We need the piece that closes the front of a small robot's chassis tub. Datum: the floor under the middle of the axle, front toward −y, z up.

The tub's 2 mm floor has its top face at z = 57. Its front edge is 144 mm wide at y = −152, and slants back to x = ±127 at y = −85. The side walls' inner faces stand at x = ±133 and end at y = −85. They have 4.5 mm holes at y = −73, z = 76 and 160. The floor has 4.5 mm holes at x = ±35, y = −137. A sensor band sits above, its underside at z = 178.

All screws are M4 and come from outside; no spanner reaches the inside. When the robot is carried by its front loop, the floor's front edge is pushed up with about 280 N, and your piece must pass this to the side walls. Indoor use, four a year.

The load decides the shape. A foot, 94 mm wide, is bent in from the front wall and lies on the tub's floor. Its bend stands right at the floor's front edge, so the 280 N goes straight up the wall instead of bending the floor. From there it reaches the side walls through four screws. Each takes 70 N upward and, from the 79 mm lever, 140 × 79 / 84 = 132 N fore and aft, about 150 N in all.

One strip of 2 mm 5052 aluminium does all this: laser-cut, bent at four upright corners and once for the foot, then powder-coated. A relief of 2 mm on each side lets the foot bend without tearing the wall. The ends run 24 mm back inside the tub's walls, to y = −61, so that the screws pass through both.

Pressed-in M4 nuts in 5.4 mm holes take every screw from outside. The upper edge stops at z = 178, under the sensor band. Beside the foot, the lower edge stays 2 mm above the floor.

The part in build123d (millimetres):

```python
"""Nose."""

from build123d import *

FAR = 600  # length of cutting bodies
SHEET = 2
FLOOR_Z = 55
TUB_HALF = 135
TUB_FRONT = -85
NOSE_Y, NOSE_HALF = -152, 72
BAND_Z = 178
NOSE_SCREWS = [(-73, 76), (-73, 160)]
FLOOR_SCREWS = [(-35, -137), (35, -137)]  # they tie the tub's floor, and the front loop's bracket under it, to the foot of the nose
CLINCH = {3: 4.2, 4: 5.4, 5: 6.4}  # holes for self-clinching nuts and standoffs


def block(x=(-FAR, FAR), y=(-FAR, FAR), z=(-FAR, 2 * FAR), on=Plane.XY):
    """A box between these limits."""
    (x0, x1), (y0, y1), (z0, z1) = map(sorted, (x, y, z))
    return on.location * Pos(x0, y0, z0) * Solid.make_box(x1 - x0, y1 - y0, z1 - z0)


def fold(plane, *corners, t=SHEET):
    """The section of a sheet that lies to the left of these corners and is bent at a radius of one thickness."""
    points = [Vector(corner) for corner in corners]
    radii = [2 * t if (b - a).cross(c - b).Z > 0 else t for a, b, c in zip(points, points[1:], points[2:])]
    with BuildSketch(plane) as section:
        with BuildLine():
            FilletPolyline(points, radius=radii)
            offset(amount=t, side=Side.LEFT)
        make_face()
    return section.sketch


def pierce(plane, points, d, depth=FAR):
    """Round holes that reach this far to both sides of a plane."""
    with Locations(plane), Locations(points):
        Cylinder(d / 2, 2 * depth, mode=Mode.SUBTRACT)


INSIDE = TUB_HALF - SHEET

back = NOSE_SCREWS[0][0] + 12
with BuildPart() as nose:
    corners = (-INSIDE, back), (-INSIDE, TUB_FRONT), (-NOSE_HALF, NOSE_Y), (NOSE_HALF, NOSE_Y), (INSIDE, TUB_FRONT), (INSIDE, back)
    extrude(fold(Plane.XY.offset(BAND_Z), *corners), amount=BAND_Z - FLOOR_Z - 2 * SHEET, dir=(0, 0, -1))
    (x, y), floor = FLOOR_SCREWS[1], FLOOR_Z + SHEET
    add(block((-x - 14, x + 14), z=(floor, floor + 5 * SHEET)), mode=Mode.SUBTRACT)  # with a relief on each side of the foot
    extrude(fold(Plane.YZ, (NOSE_Y, floor + 20), (NOSE_Y, floor), (y + 9, floor)), amount=x + 12, both=True)
    pierce(Plane.XY, FLOOR_SCREWS, CLINCH[4])
    pierce(Plane.YZ, NOSE_SCREWS, CLINCH[4])

result = nose.part
```
